Design the shaft of a drone's outrunner motor. Heights are from the motor's mounting face.

- Two 6001 bearings, 12 mm bore, sit at 8 to 16 mm and 33 to 41 mm, with a loose spacer between their inner rings.
- The rotor bell rests on the upper inner ring. Its 12 mm bore runs from 41 to 51 mm, under a recess 19 mm wide that is open at the bell's top, 53 mm.
- The propeller hub sits on the bell's top and needs centring in its 10 mm bore, 6 mm deep.

The hub is fixed to the bell, so the shaft passes no drive torque. It must keep the bell on its bearings with thrust either way: up to 190 N, away from the base on some motors and toward it on others. Both inner rings turn with it and must not creep. Speed reaches 4,100 rpm, in spray. Yearly need: 480.

Thrust in both directions means the bell, both inner rings and the spacer must be clamped as one stack. The shaft does that with a head at the top and an M5 thread, 12 mm deep, in its foot for a screw and washer. The foot ends at 8.5 mm, half a millimetre inside the lower ring, so the washer bears on the ring and not on the shaft.

It is turned from 303 stainless bar, which stands the spray uncoated, and its seats are ground. The journal is 12.005 mm, a light press in the turning rings. Above 42 mm it grows to 12.03 mm for a firm press in the bell.

The head is 18 mm across and 1.8 mm thick. It stays 0.2 mm below the bell's top, so the hub seats on the bell. A 9.97 mm nose, 5 mm above that face, centres the hub.

The part in CadQuery (millimetres):

```python
"""Motor shaft. Its end screw clamps both inner rings, the spacer and the bell against its head."""

import cadquery as cq

LEAD = 0.5  # lead-in chamfer of bores and spigots
BASE_H = 41
BEARING_W = 8
JOURNAL_D = 12.005
BEARING_Z = (8, BASE_H - BEARING_W)  # the low bearing lies between a shoulder and a circlip; the top one floats on a wave spring
SHAFT_FOOT = BEARING_Z[0] + 0.5
BELL_TOP = 53
SHAFT_HEAD_D, SHAFT_HEAD_H, SHAFT_PRESS_D, SHAFT_PILOT_D, SHAFT_PILOT_L, SHAFT_TAP_DEPTH = 18, 2, 12.03, 9.97, 5, 12


def half_section(points):
    """Half of a round piece, from (diameter, z) corners, to be revolved about Z."""
    return cq.Workplane("XZ").polyline([(d / 2, z) for d, z in points]).close()


SHAFT_STEM = [(JOURNAL_D - 2 * LEAD, SHAFT_FOOT), (JOURNAL_D, SHAFT_FOOT + LEAD), (JOURNAL_D, BASE_H + 0.5), (SHAFT_PRESS_D, BASE_H + 1),
              (SHAFT_PRESS_D, BELL_TOP - SHAFT_HEAD_H), (SHAFT_HEAD_D, BELL_TOP - SHAFT_HEAD_H), (SHAFT_HEAD_D, BELL_TOP - 0.2)]
SHAFT_NOSE = [(SHAFT_PILOT_D - 2 * LEAD, BELL_TOP + SHAFT_PILOT_L), (SHAFT_PILOT_D, BELL_TOP + SHAFT_PILOT_L - LEAD), (SHAFT_PILOT_D, BELL_TOP - 0.2)]

shaft = half_section([(0, SHAFT_FOOT), *SHAFT_STEM, *SHAFT_NOSE[::-1], (0, BELL_TOP + SHAFT_PILOT_L)]).revolve(360, (0, 0, 0), (0, 1, 0))
shaft = shaft.cut(cq.Workplane("XY", origin=(0, 0, SHAFT_FOOT)).circle(5 / 2).extrude(SHAFT_TAP_DEPTH))

result = shaft
```
